Inside a prosthetic forearm, an 80 g lithium polymer pack of 20 x 34 x 52 mm with 2 mm corner radii must be held sideways and kept from sliding out of its pocket when the arm hangs down, yet come out by hand for replacement. The nylon pocket round its elbow end, open toward the hand, is 23 x 37 mm with 2 mm corner radii, and 22 mm of its depth is free beside the pack. We need 300 of these a year.

With the arm hanging, only friction keeps the pack in, so this part has to squeeze it all round. Foam does that without hard points on the pouch, and it takes up the pack's size tolerance.

The sleeve is a closed collar, laser-cut from 20 mm foam. Its outside matches the pocket at 23 x 37 mm, where it is bonded. Its opening is 18.7 x 32.7 mm, so the wall is 2.15 mm thick when free. The pack leaves 1.5 mm, which squeezes the foam by 30 %: enough to grip, while the pack can still be pushed in.

At 20 mm high it touches about 105 × 20 = 2,100 mm² of the pack, so each kPa of foam pressure presses on it with 2 N in all, against a weight of 0.8 N. The hold under knocks has to be tested with the chosen foam. Its end toward the hand stays 2 mm inside the pocket's rim.

CAD program (FreeCAD, mm):

```python
"""Battery sleeve."""

import FreeCAD as App
import Part
from FreeCAD import Vector

BATTERY_GAP = 1.5
BATTERY_SQUEEZE = 0.65
SLEEVE_HEIGHT = 20
BATTERY_SIZE = (20, 34, 52)


def battery_block(grow):
    """The battery's rounded outline, grown on each side, over the sleeve's height."""
    x = BATTERY_SIZE[0] / 2 + grow
    y = BATTERY_SIZE[1] / 2 + grow
    block = Part.makeBox(2 * x, 2 * y, SLEEVE_HEIGHT, Vector(-x, -y, 0))
    upright = [e for e in block.Edges if e.BoundBox.ZLength > SLEEVE_HEIGHT / 2]
    return block.makeFillet(2, upright)


collar = battery_block(BATTERY_GAP).cut(battery_block(-BATTERY_SQUEEZE))

result = collar
Part.show(result)
```
